The sloping nose of a benchtop machine's base holds the operator's buttons. It is fastened only to two end caps, 740 mm apart.

The datum is the front edge of the base's deck, level with its top, at mid-width; x is forward, y right and z up.
- The caps' outline, to be followed: level to x = 14, sloping to (52, -24), then down to (52, -68).
- Each cap has two 3.8 holes, 12 either side of the slope's middle and 7 below its surface.
- Buttons for 22.3 mm holes sit mid-slope: emergency stop at y = 268, start at y = 219.
- The panel below has its face at x = 41 and ends at z = -68.5; no gap may show.
- An M4 earth stud is needed inside.
- The stop button may be struck with 200 N.
- 300 a year. Hands touch every edge.

A long shell of constant section suits folded sheet. I laser cut 1.5 mm DC01 steel and make three long bends: top to slope, slope to front, front to chin. The chin turns back to x = 39, past the lower panel's face, and hides the joint. The shell is 739.6 long; only its end tabs reach the full 740, so the caps bear on them.

At each end a 35 mm tab folds down from the slope, with a 2 mm relief either side. It has two holes for pressed-in M3 nuts, so the caps are screwed on from outside.

The folds make the shell stiff. A 200 N blow at the stop button, 102 mm from one cap, bends it with about 18 N m, which gives less than 30 MPa.

The earth stud's hole is in the chin. Long edges and ends are deburred before powder coating.

The part in OpenSCAD (millimetres):

```openscad
// Front panel.

$fn = 96;
eps = 0.01;

CLINCH_3 = 4.2;  // shank of the M3 self-clinching nuts
EARTH_STUD_D = 4;
BASE_W = 744;
SHEET = 1.5;
HEAVY_SHEET = 2;
NOSE_TOP = 14;
NOSE_L = 52;
NOSE_DROP = 24;
NOSE_CHIN = 68;
SOCKET_FACE = 41;
NOSE_ANGLE = atan2(NOSE_DROP, NOSE_L - NOSE_TOP);
NOSE_W = BASE_W - 2 * HEAVY_SHEET;
NOSE_END_GAP = 0.2;
STOP_Y = 268;
START_Y = 219;
BUTTON_HOLE = 22.3;  // IEC 60947-5-1 panel holes
NOSE_EARTH = [NOSE_L - 7.7, 150, SHEET - NOSE_CHIN];
SIDES = [-1, 1];

half = NOSE_W / 2;
tab = 17.5;

function heading(a, b) = atan2(b.y - a.y, b.x - a.x);
function left(angle) = [-sin(angle), cos(angle)];

// The bend at p, between the headings a and b, on the face at depth d in the sheet.
function bend(p, a, b, t, d) =
    let (
        turn = (b - a + 360) % 360,
        centre = p + 2 * t * (left(a) + left(b)) / (1 + left(a) * left(b)),
        steps = ceil(turn * $fn / 360)
    )
    [for (i = [0 : steps]) centre - (2 * t - d) * left(a + turn * i / steps)];

// One face of the folded sheet, at depth d to the left of line.
function face(line, t, d) =
    let (
        n = len(line),
        ways = [for (i = [0 : n - 2]) heading(line[i], line[i + 1])]
    )
    concat(
        [line[0] + d * left(ways[0])],
        [for (i = [1 : n - 2]) each bend(line[i], ways[i - 1], ways[i], t, d)],
        [line[n - 1] + d * left(ways[n - 2])]
    );

// The section of sheet that lies to the left of line, bent to the left
// at an inside radius of one thickness.
module folded(line, t) {
    far = face(line, t, t);
    polygon(concat(face(line, t, 0), [for (i = [len(far) - 1 : -1 : 0]) far[i]]));
}

// Places children on the middle of the sloping face, with z out of it.
module on_slope() {
    translate([(NOSE_TOP + NOSE_L) / 2, 0, -NOSE_DROP / 2])
        rotate([0, NOSE_ANGLE, 0])
            children();
}

module drill(diameter, depth) {
    translate([0, 0, -depth - eps])
        cylinder(d = diameter, h = depth + 2 * eps);
}

module sheet() {
    rotate([90, 0, 0])
        linear_extrude(2 * (half - NOSE_END_GAP), center = true)
            folded([
                [SOCKET_FACE - 2, -NOSE_CHIN],
                [NOSE_L, -NOSE_CHIN],
                [NOSE_L, -NOSE_DROP],
                [NOSE_TOP, 0],
                [0.3, 0]
            ], SHEET);
}

module tabs() {
    rotate([90, 0, 90])
        linear_extrude(2 * tab, center = true)
            folded([[half, -13], [half, 0], [-half, 0], [-half, -13]], SHEET);
}

module panel() {
    difference() {
        union() {
            difference() {
                sheet();
                // a tab at each end, between two reliefs
                on_slope()
                    for (s = SIDES)
                        translate([0, s * half, 0])
                            cube([2 * tab + 4, 10, 2 * (SHEET + eps)], center = true);
            }
            on_slope() tabs();
        }

        // buttons
        on_slope()
            for (y = [STOP_Y, START_Y])
                translate([0, y, 0])
                    drill(BUTTON_HOLE, SHEET);

        translate(NOSE_EARTH)
            drill(EARTH_STUD_D, SHEET);

        // clinch nuts in the tabs, for the screws of the end caps
        on_slope()
            for (s = SIDES, x = [-12, 12])
                translate([x, s * half, -7])
                    rotate([-s * 90, 0, 0])
                        drill(CLINCH_3, SHEET);
    }
}

panel();
```
